This curved needle carries elastic cord over a bundle and down to the knotter. Positions are from its shaft's axis, seen from the front.

Two 44.45 mm discs clamp it, with 5 mm pins at 15.5 mm radius, at 80° and 260°. The shaft's end, 17.7 mm across, enters it. From rest, tip on the left and level with the axis, it swings 106° anticlockwise and back within 0.64 s.

Bundles up to 120 mm lie on a table 170 mm below. The needle dives through a 14 mm slot there, which ends 105 mm to the left. It then passes under the cord holder, between 210.5 and 252 mm from the axis, and its eye must go 25 mm beyond the holder's right side, at 17 mm right. A housing stands 5.5 mm behind the needle's middle plane.

The 1.5 mm cord comes from a guide 50 mm right, 231 mm up and 41 mm behind. It pulls up to 40 N and snaps at 110 N. Wet produce; 300 a year.

An arc centred on the shaft follows its own tip, so it needs hardly more room than the tip does. Its outer radius is 225 mm and its tip 10 mm wide, which passes the holder with 4.5 mm to spare.

It is laser cut from 7.94 mm stainless 304 plate. That leaves 3 mm on each side in the slot and 1.5 mm to the housing.

The cord lies in a milled groove, 3 mm wide and 5 mm deep, along the back and round the shoulder, since it arrives from above. Two 2 mm pins bridge the groove and leave 2 mm for the cord. One is at the shoulder. The other is near the tip, where its hole weakens the arc least. At the tip a slit holds a roller for the cord to leave over, and a 3 mm pin closes it.

A snapping cord bends the arc's weakest section with up to 110 N × 150 mm. At about 100 mm³ of section modulus that is 165 MPa, below the steel's yield of some 205 MPa. The outline's edges are rounded by 1.5 mm and polished.

The model, in build123d:

```python
"""Needle."""

from math import atan2, cos, degrees, radians, sin
from build123d import *

def polar(radius, angle, about=(0, 0)):
    return Vector(about) + Vector(radius * cos(radians(angle)), radius * sin(radians(angle)))


def heading(way):
    return degrees(atan2(way.Y, way.X))


T8 = 7.94
PRESS = 0.02
LEAD_IN = 0.5
NEEDLE_R, NEEDLE_TIP_W, NEEDLE_ARC_START, NEEDLE_ROUND = 225, 10, 124, 1.5
NEEDLE_BACK = [(20, 0), (19.5, 55), (14, 97), (6, 131), (-4, 161), (-13, 180), (-28, 196), (-46, 205), (-65, 208), (-83, 207), (-100, 201)]
NEEDLE_THROAT = [(-104, 184), (-86, 192), (-74, 194), (-60, 193), (-43, 186), (-31, 174), (-23, 156), (-18, 127), (-15.5, 93), (-15, 55), (-15, 0)]
THROAT_R = (215.5, 211.5)  # inside of the arc at its middle and at its start
CORD_GROOVE_W, CORD_GROOVE_R, CORD_GROOVE_ARC, EYE_L = 3, NEEDLE_R - 5, (40, 117, 185), 15
SHOULDER_R, GROOVE_RUN_OUT, BRIDGE_RISE = 68, 36, 3  # the groove goes on round the shoulder
SHOULDER = polar(CORD_GROOVE_R - SHOULDER_R, CORD_GROOVE_ARC[1])
BRIDGE_ANGLE, TIP_BRIDGE_ANGLE = 64, 165  # the arc is drilled only near its tip, where the cord hardly bends it
BRIDGE_PINS = [polar(SHOULDER_R + BRIDGE_RISE, BRIDGE_ANGLE, SHOULDER), polar(CORD_GROOVE_R + BRIDGE_RISE, TIP_BRIDGE_ANGLE)]
NEEDLE_PIN = Vector(NEEDLE_TIP_W / 2 - NEEDLE_R, 4)
NEEDLE_ROLLER = polar(218, 177)
HUB_D = 44.45
HUB_PINS = [polar(15.5, 80), polar(15.5, 260)]
NEEDLE_KEY = (20, -123.5, 20)
UP = (0, 0, 1)
DOWN = (0, 0, -1)
CUT, STANDING, MIDDLE = Mode.SUBTRACT, (Align.CENTER, Align.CENTER, Align.MIN), [(0, 0)]


def at_z(z, p):
    return Vector(Vector(p).X, Vector(p).Y, z)


def seat(point, way):
    """The piece's Z points that way."""
    return Plane(Vector(point), z_dir=way).location


def outline(corners):
    """A polygon; a third number rounds that corner."""
    corners = [tuple(c) for c in corners]
    with BuildSketch() as sketch:
        Polygon(*[c[:2] for c in corners], align=None)
        for c in corners:
            if len(c) > 2 and c[2]:
                fillet(sketch.vertices().sort_by_distance((*c[:2], 0))[0], c[2])
    return sketch.sketch


def oblong(x0, x1, y0, y1, r=0):
    return outline([(x0, y0, r), (x1, y0, r), (x1, y1, r), (x0, y1, r)])


def ring_sector(r0, r1, a0, a1):
    with BuildSketch() as sketch:
        with BuildLine():
            for r in (r0, r1):
                CenterArc((0, 0), r, a0, a1 - a0)
            for a in (a0, a1):
                Line(polar(r0, a), polar(r1, a))
        make_face()
    return sketch.sketch


def slab(sketch, z0, z1, mode=Mode.ADD, plane=Plane.XY):
    return extrude(plane.offset(z0) * sketch, z1 - z0, dir=plane.z_dir, mode=mode)


def peg(d, length, points, way, mode=Mode.ADD):
    with Locations(*[seat(p, way) for p in points]):
        Cylinder(d / 2, length, align=STANDING, mode=mode)


def drill(d, depth, points, way):
    peg(d, depth, points, way, CUT)


def bore(d, z0, z1, places=MIDDLE):
    drill(d, z1 - z0, [at_z(z0, p) for p in places], UP)


def lead_in(d, point, way):
    with Locations(seat(point, way)):
        Cone(d / 2 + LEAD_IN, d / 2 - LEAD_IN, 2 * LEAD_IN, align=STANDING, mode=CUT)


def fitted_bore(d, z0, z1, place=(0, 0)):
    bore(d, z0, z1, [place])
    lead_in(d, at_z(z0, place), UP)
    lead_in(d, at_z(z1, place), DOWN)


def needle_blank():
    tip_angle = heading(NEEDLE_PIN)
    middle = (NEEDLE_ARC_START + tip_angle) / 2
    outer, inner = polar(NEEDLE_R, NEEDLE_ARC_START), polar(THROAT_R[1], NEEDLE_ARC_START)
    tip_out, tip_in = polar(NEEDLE_R, tip_angle), polar(NEEDLE_R - NEEDLE_TIP_W, tip_angle)
    with BuildPart() as piece:
        with BuildSketch() as sketch:
            with BuildLine():
                back = ThreePointArc(outer, polar(NEEDLE_R, middle), tip_out)
                TangentArc(tip_out, tip_in, tangent=back % 1)
                throat = ThreePointArc(tip_in, polar(THROAT_R[0], middle), inner)
                Spline(*NEEDLE_BACK, outer, tangents=[(0, 1), back % 0])
                Spline(inner, *NEEDLE_THROAT, tangents=[throat % 1, (0, -1)])
                Line(NEEDLE_THROAT[-1], NEEDLE_BACK[0])
            make_face()
            Circle(HUB_D / 2)
            fillet([v for v in sketch.vertices() if v.Y > 1 and Vector(v).length < HUB_D], 3)
        extrude(amount=T8, dir=UP)
    return piece.part


def cord_groove():
    start, blend, end = CORD_GROOVE_ARC
    shoulder = ring_sector(SHOULDER_R, SHOULDER_R + 10, start, blend) + Rot(0, 0, start) * oblong(SHOULDER_R, SHOULDER_R + 10, -GROOVE_RUN_OUT, 0)
    return ring_sector(CORD_GROOVE_R, CORD_GROOVE_R + 10, blend, end) + Pos(SHOULDER) * shoulder


groove = ((T8 - CORD_GROOVE_W) / 2, (T8 + CORD_GROOVE_W) / 2)
with BuildPart() as piece:
    add(needle_blank())
    fillet(piece.faces().filter_by(Axis.Z).edges(), NEEDLE_ROUND)
    # The cord lies under two pins in a groove along the back, and leaves over a roller in a slit that the tip pin closes
    slab(cord_groove(), *groove, CUT)
    slab(oblong(-NEEDLE_R - 5, -NEEDLE_R + 20, -5, EYE_L), *groove, CUT)
    bore(3 - PRESS, 0, T8, [NEEDLE_PIN, NEEDLE_ROLLER])
    bore(2 - PRESS, 0, T8, BRIDGE_PINS)
    fitted_bore(NEEDLE_KEY[0], 0, T8)
    bore(5 - PRESS, 0, T8, HUB_PINS)

result = piece.part
```
